- Purpose: connect a 1.5 mm² copper wire to a plug pin inside a 16 A adapter.
- Datum: pin axis and the pin's shoulder, on which this part lies; mm.
- Pin: 3.2 shank through the part, 4.8 shoulder below. Its end is rolled over on top to a 4.8 flange, and the punch needs a clear circle of 7.
- Ribs of the housing stand 3.7 either side of the axis and can stop the part from turning.
- Toward the adapter's middle, a plastic post begins 6.5 from the pin axis. The wire runs between post and punch circle, parallel to the post's near side and square to the line from pin to post.
- Headroom: 3.8 above the shoulder.
- The wire is soldered on before the part goes into the housing, and may be tugged during assembly.
- Quantity: 600,000 a year.

Brass strip 0.5 mm thick solders well, conducts well and curls without cracking. A progressive die punches, curls and cuts it off in one run.

The foot is 7 mm wide, which leaves 0.2 to each rib. A tug on the wire therefore cannot twist it round the pin. Its 3.3 hole clears the 3.2 shank, and the metal beside the hole still has 3.7 × 0.5 = 1.9 mm² for 16 A.

The wire's place is narrow: from 3.5 to 6.5 from the pin axis. The strip's end is curled through 270° into a barrel with a 1.8 bore, which takes the stripped 1.5 mm² conductor and holds it for soldering. The barrel spans 3.5 to 6.3, so it clears both punch and post. It stands 2.8 high, under the 3.8 limit. The far corners of the foot are rounded to 0.8.

The model, in OpenSCAD:

```openscad
// Pin tag.

$fn = 96;

SHANK_HOLE = 3.3;
TIP_R = 0.8;
WIRE_HOLE = 1.8;
TAG_T = 0.5;
TAG_W = 7;
BARREL_X = 4.9;
BARREL_TURN = 270;

inner = WIRE_HOLE / 2;
outer = inner + TAG_T;

eps = 0.01;
arc_step = 360 / $fn;

// Point on the barrel, turned from its lowest point.
function barrel_point(radius, turn) =
    [BARREL_X + radius * cos(turn - 90), outer + radius * sin(turn - 90)];

// Side view: flat tag running into the rolled barrel.
module profile() {
    polygon(concat(
        [for (turn = [0 : arc_step : BARREL_TURN]) barrel_point(outer, turn)],
        [for (turn = [BARREL_TURN : -arc_step : 0]) barrel_point(inner, turn)],
        [[-TAG_W / 2 - eps, TAG_T], [-TAG_W / 2 - eps, 0]]
    ));
}

// Top view: full width, with rounded corners at the tip.
module outline() {
    hull() {
        for (side = [-1, 1])
            translate([-TAG_W / 2 + TIP_R, side * (TAG_W / 2 - TIP_R)])
                circle(r = TIP_R);
        translate([0, -TAG_W / 2])
            square([BARREL_X + outer + eps, TAG_W]);
    }
}

module tag() {
    intersection() {
        rotate([90, 0, 0])
            linear_extrude(height = TAG_W + 2 * eps, center = true)
                profile();
        translate([0, 0, -eps])
            linear_extrude(height = 2 * outer + 2 * eps)
                outline();
    }
}

difference() {
    tag();
    translate([0, 0, -eps])
        cylinder(d = SHANK_HOLE, h = TAG_T + 2 * eps);
}
```
